Where the coils of a 575 V three-phase stator leave the core, they lie in two tiers, one inside the other. I need the piece that keeps wires of different phases apart there. There is one at each end of the stator, so 60,000 a year.

Measured outward from the core's end face:
- the coil ends fill the space from 4 to 20 mm, between 62 and 88 mm diameter
- the tiers meet at 75 mm diameter
- the slot liners stick out 3 mm, and the slots span 60 to 83.6 mm diameter
- lacing tape crosses the crest at 20 mm

The piece goes in by hand along the axis after winding. The coil ends are then laced, soaked in varnish and baked, and the varnish holds everything. The insulation is rated for 180 °C. Nothing loads the piece except the pressure of the wires.

This is a thin insulating barrier that must follow a circle between two bundles of wire and survive 180 °C. Aramid paper does that, takes up varnish and bends without cracking. It is cut from the roll as a plain strip and curled to a ring, so no shaped tool is needed. A strip of the ring's own length, 75 × 3.142 = 236 mm, would only butt, and wires could touch through the joint. The strip is therefore cut 246 mm long, so that its ends lap by 10 mm.

The ring has a mean diameter of 75 mm, where the tiers meet. At 0.25 mm thick, and 0.5 mm in the lap, it takes little room from the copper. The peak voltage is 575 × 1.414 = 813 V, or 3.3 kV per millimetre of paper, which aramid withstands with a wide margin.

It is 14 mm high. The outer edge lies level with the crest at 20 mm, so the lacing passes straight over it. The inner edge stops 6 mm from the core, 3 mm beyond the liners, because the wires coming out of the slots cross this diameter and would catch a deeper ring. Both edges are alike, so it cannot go in upside down.

The model, in build123d:

```python
"""Phase separator. z = 0 is its outer edge, 20 mm out from the core's end face; z points away from the core."""

from build123d import *

LINER_T = 0.25
COIL_IN = 31
COIL_OUT = 44
COIL_D = COIL_IN + COIL_OUT
SEPARATOR_H = 14
LAP_L = 10


def rounded_outline(points, radii):
    """Sketches a polygon; radii rounds its corners, by their index."""
    with BuildSketch() as outline:
        with BuildLine():
            Polyline(*points, close=True)
        make_face()
        for index, radius in radii.items():
            fillet(outline.vertices().sort_by_distance((*points[index], 0))[0], radius)
    return outline.sketch


def turned(points, mode=Mode.ADD, radii=None):
    """Revolves an outline of (r, z) about Z."""
    revolve(Plane.XZ * rounded_outline(points, radii or {}), Axis.Z, mode=mode)


def ring(outside, inside, z0, z1, mode=Mode.ADD):
    turned([(inside / 2, z0), (outside / 2, z0), (outside / 2, z1), (inside / 2, z1)], mode)


with BuildPart() as separator:
    # The strip's ends lap at +Y: a second layer outside the ring, drawn as one with it
    ring(COIL_D + 3 * LINER_T, COIL_D, -SEPARATOR_H, 0)
    Box(LAP_L, COIL_D, COIL_D, align=(Align.CENTER, Align.MIN, Align.CENTER), mode=Mode.INTERSECT)
    ring(COIL_D + LINER_T, COIL_D - LINER_T, -SEPARATOR_H, 0)

result = separator.part
```
